One half of a bag gripper is built on this plate, which hangs under two rails and ties a jaw's bearings to the cylinder that moves it. With x along the rails from the gripper's centre, the rails lie at y = ±135 mm and take M8 screws anywhere in their slots. Below the plate, two pillow blocks stand at x = 200, y = ±88, each on two M10 screws 105 mm apart in x, with the shaft 36.5 mm down. Above it, two blocks hold the cylinder at x = 345, with M8 screws at x = 329 and 361, y = ±52.5, and the pins 45 mm up. A lever 20 mm thick, 49 mm wide at the shaft and 26 mm at its tip, rises from the shaft to the pin of the cylinder's fork, 98 mm away. The fork is 40 mm wide and 24 mm high, and the lever swings 45°, from 23° toward the cylinder to 22° away from it. The cylinder's force is 1,870 N; 600 plates a year.

The cylinder and the jaw's bearings pull against each other, so both sit on one plate and the rails carry little of that force. Flat 6061-T6 does it: laser-cut, 245 × 320 mm and 10 mm thick, with no bends.

The pins stand 50 mm above the plate's middle, so the cylinder bends it by 1,870 × 50 = 94 N·m. The weakest section crosses the lever's window and two bearing holes, where 246 mm of width remains: 94,000 / 4,100 = 23 MPa, even if the rails gave no help.

The window is 112 × 52 mm. Only the lever passes through it, with 16 mm on either side and at least 11 mm at the ends of its swing; the fork stays 31 mm above the plate. Four 9 mm holes at x = 165 and 340 meet the rail slots, close to the bearings and the cylinder, where the loads enter. Four more hold the cylinder's blocks and four of 11 mm the bearings. The edges are broken on the mill, and the plate is anodised.

The model, in build123d:

```python
"""Jaw bridge."""

import math
from collections import namedtuple
from build123d import *

PORT_THREAD = 12
LEAD, REAM_LEAD = 1, 0.5  # lead-in chamfers of every seat and of every reamed hole
PITCH = {3: 0.5, 4: 0.7, 5: 0.8, 6: 1, 8: 1.25, 10: 1.5, 12: 1.75, 16: 2, 20: 2.5}
CLEAR = {3: 3.4, 4: 4.5, 5: 5.5, 6: 6.6, 8: 9, 10: 11, 12: 13.5, 16: 17.5, 20: 22}
ADAPTER = (260, 230, 150)
PROFILE = (40, 80)
PROFILE_Y = (ADAPTER[1] + PROFILE[0]) / 2
PLATE, PLATE_HALF, BRIDGE_X, BRIDGE_SCREW_X = 10, 160, (130, 375), (165, 340)
JAW_X = 200
PILLOW_Y = 88
PILLOW_BOLTS = 105
TRUNNION_X = 345
TRUNNION_Y = 39
TRUNNION_BLOCK = (50, 25, 65)


def grid_of(place, across, along):
    return [place * Pos(i * across / 2, j * along / 2) for i in (-1, 1) for j in (-1, 1)]


def outline(corners):
    """A face in XY through corners (x, y) or (x, y, radius)."""
    if sum(a[0] * b[1] - a[1] * b[0] for a, b in zip(corners, [*corners[1:], corners[0]])) < 0:
        corners = corners[::-1]
    points, runs, edges = [Vector(*c[:2]) for c in corners], [], []
    for k, (corner, p) in enumerate(zip(corners, points)):
        a, b = (points[k - 1] - p).normalized(), (points[(k + 1) % len(points)] - p).normalized()
        half, r = math.radians(a.get_angle(b)) / 2, corner[2] if len(corner) > 2 else 0
        runs.append((p + a * r / math.tan(half), p + (a + b).normalized() * r * (1 / math.sin(half) - 1), p + b * r / math.tan(half), r))
    for (start, middle, end, r), following in zip(runs, runs[1:] + runs[:1]):
        edges += [Edge.make_three_point_arc(start, middle, end)] if r else []
        edges += [Edge.make_line(end, following[0])] if (following[0] - end).length > 1e-6 else []
    return Face(Wire(edges))


def oblong(x0, x1, y0, y1, r=0):
    return [(x0, y0, r), (x1, y0, r), (x1, y1, r), (x0, y1, r)]


def revolved(profile, place=Location()):
    """A solid of revolution about the place's Z axis, from corners (r, z) or (r, z, radius)."""
    return Solid.revolve(Plane.XZ * outline(profile), 360, Axis.Z).moved(place)


def drum(d, z0, z1, place=Location(), edge=0, bore=0):
    """A cylinder or ring along the place's Z axis, with rounded outer edges."""
    return revolved([(bore / 2, z0), (d / 2, z0, edge), (d / 2, z1, edge), (bore / 2, z1)], place)


def cutter(kind, d, depth):
    """What one hole takes away. A tapped hole is drilled three pitches deeper than its thread."""
    if kind == "tap":
        pitch = PITCH[d]
        return revolved([(0, 0), (d / 2, 0), (d / 2, -depth), ((d - pitch) / 2, -depth), ((d - pitch) / 2, -depth - 3 * pitch), (0, -depth - 3 * pitch)])
    if kind == "port":
        return revolved([(0, 0), (d / 2, 0), (d / 2, -PORT_THREAD), ((d - 1) / 2, -PORT_THREAD), ((d - 1) / 2, -depth), (0, -depth)])
    if kind in ("seat", "ream"):
        lead = LEAD if kind == "seat" else REAM_LEAD
        return revolved([(0, 0), (d / 2 + lead, 0), (d / 2, -lead), (d / 2, -depth), (0, -depth)])
    return drum(d, -depth, 0)


def machine(cuts):
    """Cuts seats and holes into the part that is being built."""
    for cut in cuts:
        tool = cutter(cut.kind, cut.d, cut.depth)
        add([tool.moved(place) for place in cut.places], mode=Mode.SUBTRACT, clean=False)


def plate(corners, thickness, holes=(), windows=(), cuts=()):
    """A flat piece on z = 0; holes are (places, diameter), windows are outlines."""
    with BuildPart() as part:
        with BuildSketch():
            add(outline(corners)) if isinstance(corners, list) else Circle(corners / 2)
            for places, d in holes:
                with Locations(*places):
                    Circle(d / 2, mode=Mode.SUBTRACT)
            for window in windows:
                add(outline(window), mode=Mode.SUBTRACT)
        extrude(amount=thickness)
        machine(cuts)
    return part.part


Flat = namedtuple("Flat", "corners thickness holes windows cuts", defaults=((), (), ()))
BRIDGE_SCREWS = [Pos(x, side * PROFILE_Y) for x in BRIDGE_SCREW_X for side in (-1, 1)]
PILLOW_SCREWS = grid_of(Pos(JAW_X, 0), PILLOW_BOLTS, 2 * PILLOW_Y)
BLOCK_SCREWS = grid_of(Pos(TRUNNION_X, 0), 32, 2 * (TRUNNION_Y + 1) + TRUNNION_BLOCK[1])
BRIDGE = Flat(oblong(*BRIDGE_X, -PLATE_HALF, PLATE_HALF, 8), PLATE, [(BRIDGE_SCREWS + BLOCK_SCREWS, CLEAR[8]), (PILLOW_SCREWS, CLEAR[10])], [oblong(150, 262, -26, 26, 8)])

result = plate(*BRIDGE)
```
